Please draw the last gear of the wrist: it turns the hollow tool flange of a welding robot, with the torch cable running through the middle.

Datum is the rear face of the flange bearing's inner ring; count backward. The gear sits on a 54 mm seat of the flange and fills the space from 0 to 10. A ring nut of 64 mm outside diameter pushes it against the inner ring with 8 kN. That ring is 69.7 mm across, and the outer ring beyond it stands still. A 4 × 4 × 8 key stands 1.5 mm above the seat. The driving pinion has 17 teeth, module 1, 20°, at 49 mm, with teeth from 1.5 to 10. Its shaft runs in an eccentric sleeve, which is turned to set the backlash. The housing is 85.5 mm across. Peak torque 20 N m both ways, greased, hardly any backlash. 400 a year.

With the pinion's 17 teeth and a 49 mm centre distance, this gear has 81 teeth of module 1. It is 83 mm over the tips, 1.25 mm clear of the housing all round.

The gear is also a spacer between nut and bearing. Its teeth are 8 mm wide, and a 68 mm shoulder 2 mm high makes up the 10 mm. The shoulder presses on the inner ring alone and keeps the teeth off the ring that stands still.

At 20 N m the tooth force is 20 / 0.0405 = 494 N, which 8 mm of hardened tooth carries easily. Wear would open the backlash, so I use 16MnCr5, hobbed and case hardened. Hardening warps the ring: 0.03 mm of runout alone would shift the backlash by 2 × tan 20° × 0.03 = 0.022 mm, and the pair is set to 0.01 mm. So the bore is ground afterwards, and then the teeth, to run true with it. It starts as thick tube, which saves boring out a 54 mm core. The keyway is broached right through, and 10.4 mm of steel remain between it and the tooth roots.

The model, in CadQuery:

```python
"""J6 gear. z runs forward along the flange's axis; the brief's datum, the rear face of the inner ring, is at z = 65."""

import math
import cadquery as cq

PRESSURE_ANGLE = 20  # degrees
SET_BACKLASH = 0.005  # in modules, of this gear and of its pinion, once the eccentric is set: together 0.01 mm, or 0.85 minutes of arc at the flange


def polar(r, angle, x=0, y=0):
    return x + r * math.cos(math.radians(angle)), y + r * math.sin(math.radians(angle))


J6_MODULE = 1
J6_WHEEL = 81
J6_GEAR_X = 55
J6_BEARING_X = 65
J6_GEAR_W = 8
J6_GEAR_SEAT = 54
J6_SHOULDER = 68
J6_KEY = (4, 4, 8)
J6_LEAD = 0.4
J6_KEYWAY_TO = J6_GEAR_SEAT / 2 + 1.8


def tooth_side(m, teeth, backlash):
    """Radius and half angle of an involute tooth at its root, where the involute starts, in the middle and at its tip."""
    pitch, base = m * teeth / 2, m * teeth / 2 * math.cos(math.radians(PRESSURE_ANGLE))
    involute = lambda r: math.tan(a := math.acos(min(base / r, 1))) - a
    root, tip = pitch - 1.25 * m, pitch + m
    start = max(base, root + 0.2 * m)
    return [(r, math.degrees((math.pi * m / 2 - backlash) / 2 / pitch + involute(pitch) - involute(r))) for r in (root, start, (start + tip) / 2, tip)]


def gear(m, teeth, z, backlash):
    """The outline of a spur gear, with a tooth on +x."""
    side = tooth_side(m, teeth, backlash * m)
    root, half = side[0]
    outline = cq.Workplane("XY", origin=(0, 0, z)).moveTo(*polar(root, -half))
    for k in range(teeth):
        rise, fall = ([polar(r, 360 * k / teeth + way * a) for r, a in side] for way in (-1, 1))
        outline = (
            outline.lineTo(*rise[1])
            .threePointArc(rise[2], rise[3])
            .lineTo(*fall[3])
            .threePointArc(fall[2], fall[1])
            .lineTo(*fall[0])
            .threePointArc(polar(root, 360 * (k + 0.5) / teeth), polar(root, 360 * (k + 1) / teeth - half))
        )
    return outline.close()


length = J6_BEARING_X - J6_GEAR_X
seat = J6_GEAR_SEAT / 2

hub = cq.Workplane("XY", origin=(0, 0, J6_GEAR_X)).circle(J6_SHOULDER / 2).extrude(length)

bore = (
    cq.Workplane("XZ")
    .polyline([
        (0, J6_GEAR_X),
        (0, J6_BEARING_X),
        (seat + J6_LEAD, J6_BEARING_X),
        (seat, J6_BEARING_X - J6_LEAD),
        (seat, J6_GEAR_X + J6_LEAD),
        (seat + J6_LEAD, J6_GEAR_X),
    ])
    .close()
    .revolve(360, (0, 0), (0, 1))
)

keyway = cq.Workplane("XY", origin=(0, 0, J6_GEAR_X)).box(J6_KEYWAY_TO, J6_KEY[0], length, centered=(False, True, False))

wheel = (
    gear(J6_MODULE, J6_WHEEL, J6_GEAR_X, SET_BACKLASH)
    .extrude(J6_GEAR_W)
    .union(hub)
    .cut(bore)
    .cut(keyway)
)

result = wheel
```
